The squeezed handle of a pair of locking pliers is also a bar of its toggle linkage. Datum: its pivot B on the jaw, x toward release-lever pivot E, y toward the other handle.

- B (0, 0): straddles a 7 mm jaw plate, on a 5.85 mm rivet.
- C (26.2, 8.8): straddles a 6 mm toggle link, on an equal rivet. Each of these moving pieces needs 0.15 mm of play a side.
- E (77, 0): holds a release lever 9.7 mm wide on a 2.9 mm rivet. The lever's tail runs to x = 133, and a finger must reach it.
- A floor must stop the lever's nose at x = 49, y = −1.6, and its tail, when pressed home, at x = 132, y = −13.3. It must also stop the link's 6 mm wide heel 9 mm below C, 4 mm toward B.
- Worst load: 11.9 kN between B and C. The hand squeezes with 310 N.
- Bare or gloved hands, damp and oil.
- 50,000 a year.

The handle has to straddle three pieces of different width, and its floor serves as three stops. A channel pressed from 2 mm C45 sheet does all of that in one piece.

Its outside width follows what is inside: 11.3 mm at B, drawn in to 10.3 mm at C, then 14 mm along the grip. Keeping the walls close to the link shortens the rivet's span. The round back is comfortable in the palm.

At B and C the two walls share 11.9 kN, a bearing pressure of 11,900 / (2 × 2 × 5.85) = 508 MPa, so the handle is hardened to 47 HRC. All holes are pierced after forming, through both walls in line.

From x = 78 to 107 the walls drop by about 12 mm and run out into a shallow spoon, which leaves the lever's tail clear for a finger. It is tumbled to take off sharp edges, then nickel plated.

The model, in CadQuery:

```python
"""Moving handle."""

import math
import cadquery as cq

B_TO_C, C_ANGLE, B_TO_E = 27.6, 18.5, 77        # on the moving handle, whose x runs from B to E
PIVOT_HOLE = 6
PIN_HOLE = 3
PLATE = 7
MOVING_SHEET = 2
SIDE_PLAY = 0.15                                # set on a shim, jaw by jaw, as the rivet draws the walls in
LINK = 6                                        # the toggle link's thickness
FORK, PINCH = (inner + 2 * (SIDE_PLAY + MOVING_SHEET) for inner in (PLATE, LINK))
GRIP = 14
MOVING_BACK = [(-18, -21, FORK), (6, -9.2, FORK), (21, -4.8, PINCH), (31, -2.85, PINCH), (40, -2.6, 11.5), (49, -3.6, 13.2),
               (60, -5.5, GRIP), (76, -8.4, GRIP), (94, -11.6, GRIP), (109, -13.5, GRIP), (123, -14.7, GRIP), (136, -15.5, GRIP)]
MOVING_SIDE = [(8.2, -3.8, 0.8), (-4.7, -8.1, 6), (-8.6, 3.7, 6), (29.5, 15.8, 20), (48, 10.5, 60), (78, 5.4, 25), (107, -7.8, 50),
               (131.5, -10.2, 4), (133, -15.5, 0), (133, -20, 0), (13.5, -20, 0)]


def turned(length, angle):
    return length * math.cos(math.radians(angle)), length * math.sin(math.radians(angle))


MOVING_HOLES = [((0, 0), PIVOT_HOLE), (turned(B_TO_C, C_ANGLE), PIVOT_HOLE), ((B_TO_E, 0), PIN_HOLE)]
MOVING_ROWS = [(*row, 40) for row in MOVING_BACK]


def outline(rows):
    sketch = cq.Sketch().face(cq.Wire.makePolygon([cq.Vector(x, y, 0) for x, y, _ in rows], close=True))
    for x, y, radius in rows:
        if radius:
            sketch = sketch.vertices(cq.selectors.NearestToPointSelector((x, y, 0))).fillet(radius).reset()
    return sketch


def even(rows, step=3):
    """Rows at even steps along x, on curves that pass through the given ones and never overshoot them."""
    xs = [row[0] for row in rows]
    rates = [[(v - u) / (b[0] - a[0]) for u, v in zip(a, b)] for a, b in zip(rows, rows[1:])]
    slopes = [rates[0], *([2 * p * q / (p + q) if p * q > 0 else 0 for p, q in zip(a, b)] for a, b in zip(rates, rates[1:])), rates[-1]]
    count = round((xs[-1] - xs[0]) / step)
    for x in (xs[0] + (xs[-1] - xs[0]) * i / count for i in range(count + 1)):
        k = min(sum(u <= x for u in xs), len(xs) - 1)
        h = xs[k] - xs[k - 1]
        t = (x - xs[k - 1]) / h
        yield [a + (b - a) * t * t * (3 - 2 * t) + h * t * (1 - t) * (p - (p + q) * t) for a, b, p, q in zip(rows[k - 1], rows[k], slopes[k - 1], slopes[k])]


def channel(rows, wall=0):
    """A loft through rows of (x, back, width, belly), round at back and belly; with a wall, the room inside it."""
    sections = []
    for x, back, width, belly in even(rows):
        up, r = (1 if back > belly else -1), width / 2 - wall
        a, b = back - up * width / 2, belly + up * width / 2
        sections.append(
            cq.Workplane("YZ", origin=(x, 0, 0))
            .moveTo(a, -r)
            .threePointArc((a + up * r, 0), (a, r))
            .lineTo(b, r)
            .threePointArc((b - up * r, 0), (b, -r))
            .close()
            .val()
        )
    return cq.Workplane(obj=cq.Solid.makeLoft(sections))


handle = (
    channel(MOVING_ROWS)
    .cut(channel(MOVING_ROWS, MOVING_SHEET))
    .intersect(cq.Workplane("XY").placeSketch(outline(MOVING_SIDE)).extrude(GRIP, both=True))
)
for centre, size in MOVING_HOLES:
    handle = handle.cut(cq.Workplane("XY").moveTo(*centre).circle(size / 2).extrude(GRIP, both=True))

result = handle
```
